A surveying instrument stands on a levelling base and is held down by three of these, which hang from its underside. A turning lock plate in the levelling base catches them.

Heights are measured down from the seating face.
- Above: an M6 hole, tapped through an 8 mm boss
- The levelling base's floor, 0.4 to 2.7 mm, has 11.2 mm holes; the standard calls for an 11 mm stud
- Lock plate, 2 mm thick: its 12 mm opening passes over the stud, then the plate shifts 4.4 mm and a 7.5 mm opening surrounds it
- Open, the plate's underside lies at 5.5 mm; locked, it must lie at 5.2 mm, lifted against a spring
- Pull: up to 70 N each
- Free depth: 10 mm
- Outdoors, often wet; must be replaceable from below
- 6,000 a year

The plate has to slide in above a head and be lifted 0.3 mm on the way. So the stud is 11 mm thick where it passes the floor, then necks to 7 mm between 2.8 and 5.2 mm for the 7.5 mm opening. Below the neck a cone widens from 8.6 to 11 mm over 0.8 mm. Its foot lies at 6.0 mm, 0.5 mm below the open plate, so the plate always meets the slope and climbs.

It is a round part, turned from 303 stainless bar, which cuts freely and needs no coating in the wet. The end has a 1.5 mm chamfer to find its hole, and a 1.2 mm slot for a screwdriver.

The M6 end fills the 8 mm boss, with 6.4 mm of thread. A 4.6 mm relief beside the shoulder lets the stud seat squarely. That is the weakest section: 70 N / 16.6 mm² = 4.2 MPa. The 12 mm opening leaves only half the head under the plate, so the pull acts up to 4.3 mm off the axis and bends the stud too: 70 N × 4.3 mm / 9.56 mm³ = 31.5 MPa. Together that is 36 MPa, and 303 yields at about 200 MPa.

The model, in FreeCAD:

```python
"""Stud, as it hangs: z runs up from the tripod's face, and the brief's seating face lies at z = 32."""

import FreeCAD as App
import Part
from FreeCAD import Vector

SEAT = 32  # the tribrach's seating ring above the tripod face
DISH_Z = 29
STUD_D = 11
STUD_NECK = 7
LOCK_T = 2


def turned(*profile):
    """Revolves a section of (diameter, z), or (diameter, z, chamfer), about z."""
    points = []
    for k, (d, z, *edge) in enumerate(profile):
        here = Vector(d / 2, 0, z)
        beside = [Vector(p[0] / 2, 0, p[1]) for p in (profile[k - 1], profile[(k + 1) % len(profile)])]
        points += [here + (p - here).normalize() * edge[0] for p in beside] if edge else [here]
    section = Part.Face(Part.makePolygon(points + points[:1]))
    return section.revolve(Vector(0, 0, 0), Vector(0, 0, 1), 360)


LOCK_PLATE_Z = DISH_Z - LOCK_T - 0.2  # underside of the lock plate, which its spring presses onto the heads of the studs with 150 N
STUD_RAMP = 0.8
STUD_BOSS = SEAT + 8
STUD_END, STUD_SLOT = DISH_Z - LOCK_T - 3.5, (1.2, 1.5)


def stud_blank():
    """The lock plate climbs the cone on its head."""
    return turned((0, STUD_END), (STUD_D, STUD_END, 1.5), (STUD_D, LOCK_PLATE_Z - STUD_RAMP), (STUD_D - 2.4, LOCK_PLATE_Z), (STUD_NECK, LOCK_PLATE_Z), (STUD_NECK, DISH_Z + 0.2), (STUD_D, DISH_Z + 0.2), (STUD_D, SEAT),
                  (4.6, SEAT), (4.6, SEAT + 1.6), (6, SEAT + 1.6), (6, STUD_BOSS, 0.7), (0, STUD_BOSS))


stud = stud_blank()
slot = Part.makeBox(STUD_SLOT[0], 2 * STUD_D, STUD_SLOT[1], Vector(-STUD_SLOT[0] / 2, -STUD_D, STUD_END))  # for a screwdriver
stud = stud.cut(slot)

result = stud
Part.show(result)
```
